A 3.5 kg blower hangs from a plenum wall by this part alone, with its weight about 110 mm behind the wall. Measure from the wall's face and the centre of its bolts: four M6, 120 mm across by 114 mm high, round an opening 100 mm square.

The blower ends in a sheet duct, 1 mm thick and 102 × 101 mm inside, on the same centre. Its edge stands 3 mm behind the face. It has 3.4 mm holes: one in each side at mid-height and two in the floor at ±24 mm, all 16 mm back; two in the roof at ±24 mm, 10 mm back. The roof is flat only as far as 17.4 mm back, and the scroll overhangs it.

The wheel turns at 48 Hz; the blower must not sway below 58 Hz. A gasket seals the face. We need 20,000 a year.

Static load is light: 35 N × 0.11 m = 3.8 N m, or 38 N across the duct's height, 19 N for each of two rivets. Stiffness matters more, so the part grips all four sides of the duct.

It is one piece of 1.5 mm galvanised steel from a progressive die. The tabs are cut out of the opening and bent back at 1.5 mm inside radius, which leaves the gasket face flat. Over the tabs it measures 101.8 × 100.8 mm, 0.1 mm of play a side. Three tabs reach 23 mm back; the roof's reaches 17 mm and so stays on the flat. Their ends are mitred and their corners relieved, so that each bends free of the next.

The 3.3 mm holes take 3.2 mm blind rivets, and those in the roof can be set from inside. The frame is 140 × 130 mm with 7 mm bolt holes.

The part in CadQuery (millimetres):

```python
"""Outlet flange."""

import cadquery as cq

AXIS_HIGH = 160.5
SHEET, THICK_SHEET = 1, 1.5
SCROLL_W = 104
BOTTOM = -148
FLANGE_W, FLANGE_H, FLANGE_CORNER = 140, 130, 2
BOLT_W, BOLT_H, BOLT_HOLE = 120, 114, 7
TAB_R, TAB_L, TAB_RELIEF = 1.5, 23, 6
TOP_TAB_L, TOP_RIVET_BACK, TAB_PLAY = 17, 10, 0.1  # riveted on all four sides the scroll sways at 68 Hz, and the wheel runs at 48
TAB_HOLE = 3.3
TAB_RIVET_BACK = 16
TAB_RIVET_PITCH = 48
DUCT_W = SCROLL_W - 2 * SHEET
DUCT_H = FLANGE_H - 2 * (AXIS_HIGH + BOTTOM + 2 * SHEET)
SPIGOT_W, SPIGOT_H = DUCT_W - 2 * TAB_PLAY, DUCT_H - 2 * TAB_PLAY
PAIR = (-TAB_RIVET_PITCH / 2, TAB_RIVET_PITCH / 2)
TABS = (*[(angle, SPIGOT_W, SPIGOT_H, TAB_L, [(0, TAB_RIVET_BACK)]) for angle in (0, 180)],
        (270, SPIGOT_H, SPIGOT_W, TAB_L, [(y, TAB_RIVET_BACK) for y in PAIR]),
        (90, SPIGOT_H, SPIGOT_W, TOP_TAB_L, [(y, TOP_RIVET_BACK) for y in PAIR]))


def flange_tab(span, width, length, rivets):
    """A mitred tab, bent back into the duct on the +X side of the opening."""
    bend, half = TAB_R + THICK_SHEET, width / 2 + TAB_R - TAB_RELIEF
    side = [(half, 0), (half, bend + THICK_SHEET), (half - length + bend + THICK_SHEET, length)]
    outline = (
        cq.Workplane("YZ")
        .polyline(side + [(-y, z) for y, z in side[::-1]])
        .close()
        .pushPoints(rivets)
        .circle(TAB_HOLE / 2)
        .extrude(span)
    )
    return (
        cq.Workplane("XZ", origin=(span / 2 + TAB_R, 0, 0))
        .moveTo(0, 0)
        .radiusArc((-bend, bend), bend)
        .lineTo(-bend, length)
        .lineTo(-TAB_R, length)
        .lineTo(-TAB_R, bend)
        .radiusArc((0, THICK_SHEET), -TAB_R)
        .close()
        .extrude(half, both=True)
        .intersect(outline)
    )


opening = (
    cq.Workplane("XY")
    .rect(SPIGOT_W + 2 * TAB_R, SPIGOT_H + 2 * TAB_R)
    .extrude(THICK_SHEET)
    .edges("|Z")
    .fillet(FLANGE_CORNER)
)
flange = (
    cq.Workplane("XY")
    .rect(FLANGE_W, FLANGE_H)
    .extrude(THICK_SHEET)
    .edges("|Z")
    .fillet(FLANGE_CORNER)
    .faces(">Z")
    .workplane(origin=(0, 0, THICK_SHEET))
    .rarray(BOLT_W, BOLT_H, 2, 2)
    .hole(BOLT_HOLE)
    .cut(opening)
)
for angle, *sizes in TABS:
    flange = flange.union(flange_tab(*sizes).rotate((0, 0, 0), (0, 0, 1), angle))

result = flange
```
